An indoor delivery robot looks ahead through a small housing under its brow. Dimensions are in mm from the colour camera's lens axis (x across, y up) and from the housing's front face.

- Fills a notch in the lower edge of the head cover, whose wall lies 1 to 6 behind the face there: the notch's sides run from (±87.3, 5.9) up to corners at (±81.1, 10.3). Below the notch the housing hangs free, in sight.
- Is held from behind by a metal flange 24 behind the face, with clearance holes for 2.9 screws at (±52, −5).
- Carries a flat pane, 2 thick, flush with the face: corners (±59.9, −11.8), R15.8, and (±77.6, 8.3).
- Lets a 13 lens ring through on the axis. The camera's body, 28 × 17 with its middle 2 below the axis, fills the space from 8 to 24 behind the face and has its own screws.
- Holds and aims a depth camera, 26 × 10 × 7, looking 30° down; the middle of its front is at (31, −1), 7 behind the face. Its lens and emitter sit 4 to either side of that middle, with a field 72° wide and 55° high.
- Seen by guests; carries only its own parts. 2,000 a year.

The housing has to aim one camera, clear another and look finished, so I mould it in PC-ABS as an open-backed shell and paint it. Everything draws to front or back.

- The outline is 176 mm wide and 26 high at the back, 0.3 mm inside the lines of the notch. The sides lean 1° for the mould, which widens the gap to 0.6 to 0.7 mm where the cover's wall stands.
- Walls are 2 mm. The front is 4 mm deep in all: a 2 mm recess for the pane, with a 2 mm wall behind it to stick it to. Beyond the pane's two ends a plain front would be solid, 4 mm thick and up to 9 mm wide, and likely to show sink marks through the paint, so both places are cored 2 mm deep from behind, up to 2 mm from the recess. The rim below the pane and round its lower corners, up to 5 mm wide, is too narrow to core and stays 4 mm thick; slight sink marks may still show there.
- The lens hole is 13.6 mm, 0.3 clear all round.
- The depth camera sees through a 22 × 14 mm opening. Behind it, clear of its sides, stand two 2 mm wedges cut at 30°, each with a ledge, so the camera is aimed by laying it in place; glue on the wedges holds it.
- The field sets that opening's width. At the lower corners the view spreads up to 6 mm sideways from the lens before it is through the wall. An opening of 18 mm would leave 5 mm free and cut the corners off; 22 mm leaves 7.
- Two bosses of 5.8 mm run back to the flange at (±52, −5). Their screws go in from behind and stay hidden.

The model, in CadQuery:

```python
"""Camera housing."""

import math
import cadquery as cq

DRAFT = 1
SMALL_BOSS_D, SMALL_PILOT_D = 5.8, 2.4  # for 2.9 tapping screws
SIDES = (-1, 1)
CHIN_DEEP = 24
CHIN_WALL = 2
CHIN = [(61, 66, 18), (88, 87, 1), (81, 92, 1)]
WINDOW, WINDOW_T = [(60, 70, 16), (78, 90.5, 0.6)], 2
CHIN_CORE = [(68.8, 75.2, 0.4), (83.9, 86.9, 1.2), (80, 89.7, 1), (68, 76.1, 0.4)]  # beyond each end of the window, 2 from its recess
LENS_Z, LENS_D = 82, 13
DEPTH_AT, DEPTH_TILT, DEPTH_CAMERA = (31, -1, -7), 30, (26, 10, 7)  # behind the window; it sees the floor from 0.5 m before the bumper
CHIN_SCREW_X = 52
CHIN_SCREW_Z = 77


def tan(degrees):
    return math.tan(math.radians(degrees))


def mirrored(half):
    return [*half, *[(-c[0], *c[1:]) for c in reversed(half)]]


def outline(z, corners):
    """A polygon of corners (u, v, radius) at height z."""
    points = [cq.Vector(c[0], c[1]) for c in corners]
    sketch = cq.Workplane("XY", origin=(0, 0, z))
    for k, p in enumerate(points):
        r = corners[k][2]
        a, b = (p - points[k - 1]).normalized(), (points[(k + 1) % len(points)] - p).normalized()
        half_turn = math.acos(a.dot(b)) / 2
        start, end = p - a * (r * math.tan(half_turn)), p + b * (r * math.tan(half_turn))
        middle = p + (b - a).normalized() * (r / math.cos(half_turn) - r)
        sketch = sketch.lineTo(start.x, start.y) if k else sketch.moveTo(start.x, start.y)
        sketch = sketch.threePointArc(middle.toTuple(), end.toTuple())
    return sketch.close()


def grown(corners, by, least_r=0.3):
    """A convex, anticlockwise polygon of corners (u, v, radius), with every side moved outward."""
    points, out = [cq.Vector(c[0], c[1]) for c in corners], []
    for k, p in enumerate(points):
        a, b = (p - points[k - 1]).normalized(), (points[(k + 1) % len(points)] - p).normalized()
        q = p + cq.Vector(a.y + b.y, -a.x - b.x) * (by / (1 + a.dot(b)))
        out.append((q.x, q.y, max(corners[k][2] + by, least_r)))
    return out


def loft(sections):
    return cq.Workplane(obj=cq.Solid.makeLoft([s.val() for s in sections], True))


def chin_body(inset, start=0):
    """Its face lies on z = 0, and the lens on the z axis."""
    view = [(x, z - LENS_Z, r) for x, z, r in mirrored(CHIN)]
    body = loft([outline(-z, grown(view, -inset - (CHIN_DEEP - z) * tan(DRAFT), 0.6 * inset)) for z in (CHIN_DEEP, start)])
    if inset == CHIN_WALL:
        body = body.faces(">Z").edges().fillet(CHIN_WALL / 2)
    return body


DEPTH_SEAT = cq.Location(DEPTH_AT, (1, 0, 0), DEPTH_TILT)

back, (wide, high, _) = WINDOW_T + CHIN_WALL, DEPTH_CAMERA
seat = [(DEPTH_SEAT * cq.Location((0, y, z))).toTuple()[0] for y, z in ((high / 2 + 2, 0), (-high / 2, 0), (-high / 2 - 1, -1.5), (-high / 2 - 2, -1.5))]
wedge = [*[(p[1], p[2]) for p in seat], (seat[-1][1] - 1, seat[0][2])]
core = [(x, z - LENS_Z, r) for x, z, r in CHIN_CORE]
window = [(x, z - LENS_Z, r) for x, z, r in mirrored(WINDOW)]

chin = chin_body(0).cut(chin_body(CHIN_WALL, back))

# cored from behind, so that the painted front is one wall thick here and doesn't sink
end_core = loft([outline(-z, grown(core, (z - back) * tan(DRAFT))) for z in (back + CHIN_WALL, CHIN_WALL)])
chin = chin.cut(end_core).cut(end_core.mirror("YZ"))

chin = chin.cut(outline(0, window).extrude(-WINDOW_T))
chin = chin.cut(cq.Workplane("XY").circle((LENS_D + 0.6) / 2).extrude(-back))

# clears the corners of the depth camera's field
chin = chin.cut(cq.Workplane("XY").center(DEPTH_AT[0], -3.5).rect(wide - 4, 14).extrude(-back).edges("|Z").fillet(2))

for s in SIDES:  # two wedges, each with a ledge, aim the depth camera
    x = DEPTH_AT[0] + s * (wide / 2 - 0.5)
    chin = chin.union(cq.Workplane("YZ", origin=(x, 0, 0)).polyline(wedge).close().extrude(CHIN_WALL / 2, both=True))

# screw bosses from their mouths to the wall; the pilots are cored a little into the wall
length, floor = CHIN_DEEP - back, 0.4
for s in SIDES:
    mouth = cq.Vector(s * CHIN_SCREW_X, CHIN_SCREW_Z - LENS_Z, -CHIN_DEEP)
    boss = cq.Solid.makeCone(SMALL_BOSS_D / 2, SMALL_BOSS_D / 2 + (length + 1) * tan(0.6), length + 1, mouth)
    pilot = cq.Solid.makeCone(SMALL_PILOT_D / 2, SMALL_PILOT_D / 2 - (length + floor) * tan(0.55), length + floor, mouth)
    chin = chin.union(cq.Workplane(obj=boss)).cut(cq.Workplane(obj=pilot))

result = chin
```
